On the back of a therapy glove, each finger's chain of bellows starts at a fixed point. This part is the lower half of that point; a cover closes it from above.

Datum: centre of the seat on the cloth, y along the chain, z outward.

- Seat: 1.5 mm neoprene over a hand back of about 45 mm radius.
- Chain axis at z = 8.5. A waist 7.5 mm across and 6.2 mm long lies between 9.8 mm shoulders, centred at y = 0. A neck of 11.1 mm follows toward +y; toward −y a 5 mm air tube leaves.
- The chain pushes with 13 N and pulls with 8 N, along y while the finger is straight.
- Cover: 17 × 18 mm in plan. Two hooks, 6 mm long, face inward at x = ±4.9, with tips at ±4.0 and catches at z = 3.7. Its end openings are 11.5 mm wide at z = 5.4 and should centre it. Above each hook a slot of 1.4 × 10.2 mm in its top leads down to the catch.
- The cover must come off for repair.
- 50,000 a year.

The thrust acts 8.5 mm above the cloth, so on a straight finger it tips the foot with 13 × 8.5 = 110 N mm. A sole of about 17 × 18 mm spreads that. It is 1.4 mm thick, hollowed to 45 mm radius, and sewn down through eight holes of 1.3 mm. The outer holes stand 12 mm apart along the chain, so the tipping pull there is about 9 N, shared by the two holes at that end. A bent finger adds lift, which is to be tested.

A post in the middle, 6 mm long at its foot, fits between the chain's shoulders and takes push and pull directly. Its draft leaves 0.33 mm of play at z = 3.6, where the shoulders begin, and 0.42 mm at its top. It is 9.4 mm wide and hollow, which avoids a thick lump in the moulding. Openings under its sides leave two ledges at z = 3.8, and the cover's hooks catch 0.63 mm under them. For repair, a thin blade 5 mm wide, put down through the cover's slots, springs the hooks outward.

Near each end stands a cradle. Both have the same hollow, which seats the neck at one end and leaves the air tube clear at the other. Being about 11.2 mm wide at the top, the cradles centre the cover within 0.17 mm a side. Drafted ABS mouldings suit the quantity.

The model, in CadQuery:

```python
"""Base foot."""

import math
import cadquery as cq

DRAFT = 1
SLOPE = math.tan(math.radians(DRAFT))
PLAY = 0.1
SIDES = (1, -1)
NECK_D = 11.1  # of the bellows
WAIST_D = 7.5
WAIST_L = 6.2
ANCHOR_W = 17
ANCHOR_L = 18
CHAIN_Z = 8.5
CAP_ROUND = 1.2
CATCH_Z = 3.8
SOLE_T, BACK_R = 1.4, 45  # the sole is hollowed to this radius of the hand back
STITCH_D, STITCH_X, STITCH_YS = 1.3, 6.8, (-6, -2, 2, 6)  # a row of needle holes in each wing of the sole
FOOT_WALL, POST_W, POST_TOP, CRADLE_TOP = 1.6, 9.4, 6.2, 5.4  # a post under the waist, and near each end a cradle that also centres the cover
SEAT_D, WAIST_SEAT_D, POST_L = NECK_D + 3 * PLAY, WAIST_D + 3 * PLAY, WAIST_L - 2 * PLAY


def seats():
    """Room for the neck at one end, as much for the air tube at the other, and for the waist between them."""
    neck, waist, face = SEAT_D / 2, WAIST_SEAT_D / 2, POST_L / 2 + PLAY / 2
    half = [(0, -ANCHOR_L), (neck, -ANCHOR_L), (neck, -face), (waist, -face)]
    return (
        cq.Workplane("XY", origin=(0, 0, CHAIN_Z))
        .polyline([*half, *((r, -y) for r, y in reversed(half))])
        .close()
        .revolve(360, (0, 0, 0), (0, 1, 0))
    )


def foot_windows():
    """Under the two ledges of the post, which the cap's hooks catch."""
    return (
        cq.Workplane("XY", origin=(0, 0, -SOLE_T))
        .pushPoints([(side * (POST_W / 2 - 0.3), 0) for side in SIDES])
        .rect(FOOT_WALL + 0.2, POST_L + 0.6)
        .extrude(CATCH_Z + SOLE_T, taper=DRAFT)
    )


def stitch_holes():
    """They widen toward the cloth."""
    return (
        cq.Workplane("XY", origin=(0, 0, -ANCHOR_W / 4))
        .pushPoints([(side * STITCH_X, y) for side in SIDES for y in STITCH_YS])
        .circle(STITCH_D / 2 + ANCHOR_W / 4 * SLOPE)
        .extrude(ANCHOR_W / 4 + SOLE_T, taper=DRAFT)
    )


def limb(radius, lift=0.0):
    """The round of the hand back under the sole, raised by lift."""
    return cq.Workplane("XZ", origin=(0, 0, lift - radius)).circle(radius).extrude(2 * ANCHOR_L, both=True)


sole = (
    cq.Workplane("XY", origin=(0, 0, -ANCHOR_W / 4))
    .placeSketch(cq.Sketch().rect(ANCHOR_W + 0.2, ANCHOR_L).vertices().fillet(CAP_ROUND + 0.5))
    .extrude(ANCHOR_W / 4 + SOLE_T, taper=DRAFT)
    .intersect(limb(BACK_R, SOLE_T))
)

post = cq.Workplane("XY").rect(POST_W, POST_L).extrude(POST_TOP, taper=DRAFT)

pocket = (
    cq.Workplane("XY", origin=(0, 0, POST_TOP))
    .workplane(invert=True)
    .rect(POST_W - 3 * FOOT_WALL - 0.6, POST_L - 2 * FOOT_WALL + 0.4)
    .extrude(POST_TOP - FOOT_WALL, taper=DRAFT)
)

cradles = (
    cq.Workplane("XY", origin=(0, 0, -SOLE_T))
    .pushPoints([(0, side * (ANCHOR_L / 2 - 0.2 - FOOT_WALL / 2)) for side in SIDES])
    .rect(SEAT_D, FOOT_WALL)
    .extrude(CRADLE_TOP + SOLE_T, taper=DRAFT)
)

result = (
    sole.union(post)
    .cut(pocket)
    .union(cradles)
    .cut(limb(BACK_R))
    .cut(seats())
    .cut(foot_windows())
    .cut(stitch_holes())
)
```
